- A gearbox hangs on a wheel axle by its hollow shaft. This part keeps it from turning round the axle.
- Datum: outer face of the carriage's side plate, 154 mm from the axle.
- The plate is 12 mm thick with a 13.5 mm hole; there is room for an M12 × 30 screw head on its inner side only.
- The gearbox face stands 64 mm out. In it sits a rubber bush, 20.1 mm bore and 18 mm deep, in a blind pocket.
- The gearbox must not touch anything but the bush.
- Load: 131 N m peak drive torque, either way, plus at most the gearmotor's own 460 N.
- Needed: 120 a year, two per vehicle.

The force at the bush is 131 / 0.154 = 850 N, or 1.3 kN with the weight. It acts about 72 mm from the plate, so the root sees 94 N m.

A 20 mm bar all the way would leave little steel round an M12 thread. I make the body 30 mm thick and 60 mm long. With the thread taken out, the root stress is about 36 MPa, and the broad end face seats squarely on the plate. Only the last 20 mm is turned down to 20 mm for the bush.

The shoulder stops 4 mm short of the gearbox, and the tip 2 mm short of the pocket's floor, so the rubber alone carries the load. The thread is 22 mm deep for the 18 mm of screw that reaches it.

The pin is turned from C45 and blackened, which adds no thickness at the bush. The tip has a 1 mm chamfer to enter it.

The model, in FreeCAD:

```python
"""Torque pin."""

import FreeCAD as App
import Part
from FreeCAD import Vector

PITCH = {3: 0.5, 4: 0.7, 5: 0.8, 6: 1, 8: 1.25, 10: 1.5, 12: 1.75, 14: 2, 16: 2, 20: 2.5}
TORQUE_D, TORQUE_L, TORQUE_TIP_D, TORQUE_TIP_L, TORQUE_TAP = 30, 60, 20, 20, 22
Z = Vector(0, 0, 1)


def turned(points):
    """A half section of (radius, z), revolved about an upright axis."""
    corners = [Vector(r, 0, z) for r, z in points]
    section = Part.Face(Part.makePolygon(corners + corners[:1]))
    return section.revolve(Vector(0, 0, 0), Z, 360)


def blind_taps(shape, d, points, way, thread):
    """Tapped blind holes: the thread, then the rest of the tap drill and its point."""
    core = (d - PITCH[d]) / 2
    depth = thread + 3 * PITCH[d]
    for p in points:
        shape = shape.cut(Part.makeCylinder(d / 2, thread, p, way))
        shape = shape.cut(Part.makeCylinder(core, depth, p, way))
        shape = shape.cut(Part.makeCone(core, 0, 0.6 * core, p + way * depth, way))
    return shape


def torque_pin_section():
    body, tip, end = TORQUE_D / 2, TORQUE_TIP_D / 2, TORQUE_L + TORQUE_TIP_L
    return [(0, 0), (body - 0.5, 0), (body, 0.5), (body, TORQUE_L - 1), (body - 1, TORQUE_L), (tip, TORQUE_L), (tip, end - 1), (tip - 1, end), (0, end)]


pin = turned(torque_pin_section())
pin = blind_taps(pin, 12, [Vector(0, 0, 0)], Z, TORQUE_TAP)

result = pin
Part.show(result)
```
